We need the air shutter for a charcoal grill. It turns inside a cast-iron bowl, about the bowl's axis. Heights are from the centre of the air windows, angles from the front.

The seat is a rough cast bore of 293.4 mm, reached through a 286 mm mouth above. Five windows, 68 x 31 mm, stand at 50, 130, 180, -130 and -50 degrees. A slot at the front, 68 x 9 mm, must stay covered. Six steps at -19 mm, in line with the windows and the slot, reach in to radius 132 mm and can carry the shutter.

An M4 stud with a 5.5 mm flange will be welded to its outside, at the front. It swings 11.4 degrees each way: right is open, with at least 4,800 mm2 of air, left is shut. The knob, 172 mm from the axis, should move with 2 to 15 N and stay put. A knock on it can put 1.7 Nm into the stud's foot.

It sees radiant heat from a 600 C pot. Quantity: 30,000 yearly.

A rigid ring would need about 1 mm of play on a cast bore, and would leak and rattle. An open band of 0.76 mm stainless 430 can spring against the bore instead. It is punched flat, rolled 13 mm wider than its seat and blackened.

Seated, its ends are 8 degrees apart. That gap lies at 90 degrees, where no window reaches it. Squeezed and tilted, the band passes the mouth.

Five ports of 48 x 26 mm give 5,500 mm2. At mid stroke each lies 13.6 degrees behind its window, so it is fully open at one end and over 5 mm clear of any window at the other. The band is 38 mm high, which covers the windows with 3.5 mm to spare above and below.

I estimate 1 to 5 N at the knob, which falls short of 2 N one way; a stronger spring would lift off its seat more on opening. The knock gives 850 Nmm / 3.7 mm3 = 230 MPa across the full band, and more close to the stud, so it needs a test.

The part in CadQuery (millimetres):

```python
"""Damper."""

import cadquery as cq
from math import asin, degrees

BELLY_R = 154.5  # the bowl's outside, where the slot's ends stop the stud's spacer
WINDOW_ANGLES = (50, -50, 130, -130, 180)  # from the front
SLOT_L = 68
SEAT_R = 146.7
DAMPER_H, DAMPER_T = 38, 0.76
GAP_ANGLE, GAP_AT = 8, 90  # between its ends, clear of the windows
PORT_L, PORT_H = 48, 26  # shut, a port is 5 clear of the windows on both sides, and under a tenth of the open area leaks
SPACER_D = 7  # a tube on the stud, which runs in the slot
SWING = degrees(asin((SLOT_L - SPACER_D) / 2 / BELLY_R))  # right is open, left is shut
PORT_LAG = WINDOW_ANGLES[0] / 2 - SWING  # degrees behind its window at mid stroke

damper = (
    cq.Workplane("XZ")
    .moveTo(SEAT_R - DAMPER_T / 2, 0)
    .rect(DAMPER_T, DAMPER_H)
    .revolve(360 - GAP_ANGLE, (0, 0, 0), (0, 1, 0))
    .rotate((0, 0, 0), (0, 0, 1), GAP_AT + GAP_ANGLE / 2 - 90)
)

port = cq.Workplane("XZ").slot2D(PORT_L, PORT_H).extrude(BELLY_R)
for angle in WINDOW_ANGLES:
    damper = damper.cut(port.rotate((0, 0, 0), (0, 0, 1), angle - PORT_LAG))

result = damper
```
